We need a foot cover for a gym machine that stands on hard floors. It goes over a flat steel disc, 148 mm across and 5 mm thick, and must stay on when the machine is dragged. A frame tube is welded to the top of the disc and comes no nearer its rim than 20 mm. The disc has an 11 mm hole for a floor anchor, 50 mm from its centre, which must stay usable. Each foot carries up to 2 kN. The cover must not mark the floor or slide easily, and the buyer should be able to replace it by hand. Five per machine, 7,500 a year.

Rubber grips the floor and can be stretched on by hand, so no fastener is needed. Common black rubber can scuff or stain a floor, so the compound must be a non-marking, non-staining grade. The shoe is a shallow cup: a 2.5 mm sole, a 2.5 mm wall and a lip that reaches 2 mm over the disc's upper face. The lip's opening is 144 mm, so it stretches by under 3% to pass the 148 mm disc, and it stays well clear of the frame tube. At 2 kN the pressure over the disc is only about 0.12 MPa, so a thin sole will do.

The outer edges are rounded by 2.5 mm. A 13.5 mm hole lies under the anchor hole, wider than it so that the two need not line up exactly. At 7,500 a year a compression mould pays, and the even walls and small undercut suit it.

The part in OpenSCAD (millimetres):

```openscad
// Shoe.

$fn = 96;

PLATE = 5;
M12_HOLE = 13.5;
DISC_D = 148;
ANCHOR_OUT = 50;
SOLE = 2.5;
SHOE_LIP = 2;
FOOT_Z = SOLE + PLATE;

r = DISC_D / 2;
lip = DISC_D / 2 - SHOE_LIP;
top = FOOT_Z + SOLE;

eps = 0.01;

module profile() {
    difference() {
        hull() {
            square([r, top]);
            for (z = [SOLE, top - SOLE])
                translate([r, z]) circle(r = SOLE);
        }
        // room for the disc
        translate([-eps, SOLE]) square([r + eps, PLATE]);
        // opening inside the lip
        translate([-eps, SOLE]) square([lip + eps, top]);
    }
}

module shoe() {
    rotate_extrude($fn = 360) profile();
}

// under the disc's anchor hole
module anchor_hole() {
    translate([ANCHOR_OUT, 0, -eps]) cylinder(d = M12_HOLE, h = top);
}

difference() {
    shoe();
    anchor_hole();
}
```
